A robot arm's cable harness must be tied down beside its moving joints. One bracket should serve four places, so 12,000 a year.

The tightest place is the end of a ring with a 116 mm bore, 130 mm outside and 17 mm long. Two M3 screws pass through it into threads below, on a 123 mm circle, 15° either side of the bracket's middle. Nothing may stand out past the ring. The harness runs through the bore, its middle about 46 mm from the ring's axis. Directly below the ring, a pocket in the housing leaves room for a tie behind the bracket: 20 mm wide, 20 mm high and out to 62.5 mm from the axis. Two other places repeat the threads beside a window at least 22 mm wide. At the fourth, the threads are in a flat ceiling and the harness passes below.

Cable ties must hold the harness 18 mm below the seat at the windows, 26 mm below it at the ring and 28 mm below the ceiling. Allow for a 50 N tug. Dry, indoors.

The ties sit well below the screws, so the bracket is a foot with a tongue folded down at a right angle. It is laser cut from 2 mm S355, bent once and zinc plated.

The tongue's inner face lies 54.5 mm from the ring's axis and its outer face at 56.5 mm. That clears the ring's bore by over 1 mm, and the tie passes behind the tongue below the ring. The foot spreads into two wings with 3.4 mm holes, and its outline stays inside the 130 mm circle.

Two pairs of notches, at 18 and 26 mm, let the same piece serve all four places. Each notch is 4 mm long and 2 mm deep, and a 3 mm head below the last pair stops a tie from slipping off.

The tongue is 10 mm wide. A 50 N tug at 26 mm bends its root at about 200 MPa, inside the steel's 355 MPa.

CAD program (CadQuery, mm):

```python
"""Cable bracket. Its seat is z = 0, the tongue points to -Z, and the ring's axis is at x = -54.5.

Under the ceiling, the foot's other face (z = 2) is the seat.
"""

import math
import cadquery as cq

CLEARANCE = {3: 3.4, 4: 4.5, 5: 5.5, 6: 6.6, 8: 9}
RING_CIRCLE = 123
RING_ANGLES = (-15, 15, 100, 180, 260)  # from the cable bracket
BRACKET_THICK, BRACKET_TONGUE, BRACKET_RADIUS = 2, 10, 54.5
TIE_NOTCH = (4, 2)
TIE_HEAD = 5
BRACKET_TIES = (18, 26)


def polar(radius, degrees):
    return radius * math.cos(math.radians(degrees)), radius * math.sin(math.radians(degrees))


def ring_spots(start=0.0):
    return [polar(RING_CIRCLE / 2, start + a) for a in RING_ANGLES]


BRACKET_HOLES = [(x - BRACKET_RADIUS, y) for x, y in ring_spots()[:2]]

ties = BRACKET_TIES

t, half = BRACKET_THICK, BRACKET_TONGUE / 2
wing = [(2 * t, half), (5, half), (5, 9), (1, 13), (1, 19.8), (7.3, 19.8), (8.9, 14), (10.1, 5)]
foot = (
    cq.Workplane("XY")
    .polyline([(x, -y) for x, y in wing] + wing[::-1])
    .close()
    .pushPoints(BRACKET_HOLES)
    .circle(CLEARANCE[3] / 2)
    .extrude(t)
)

# The bend and the tongue
end = -(ties[-1] + TIE_HEAD)
c = math.cos(math.radians(45))
tongue = (
    cq.Workplane("XZ")
    .moveTo(2 * t, t)
    .threePointArc((2 * t - 2 * t * c, -t + 2 * t * c), (0, -t))
    .lineTo(0, end)
    .lineTo(t, end)
    .lineTo(t, -t)
    .threePointArc((2 * t - t * c, -t + t * c), (2 * t, 0))
    .close()
    .extrude(half, both=True)
)

long, deep = TIE_NOTCH
notches = (
    cq.Workplane("YZ")
    .pushPoints([(y, -x) for x in ties for y in (half, -half)])
    .rect(2 * deep, long)
    .extrude(t)
    .edges("|X")
    .fillet(1)
)

result = foot.union(tongue.cut(notches))
```
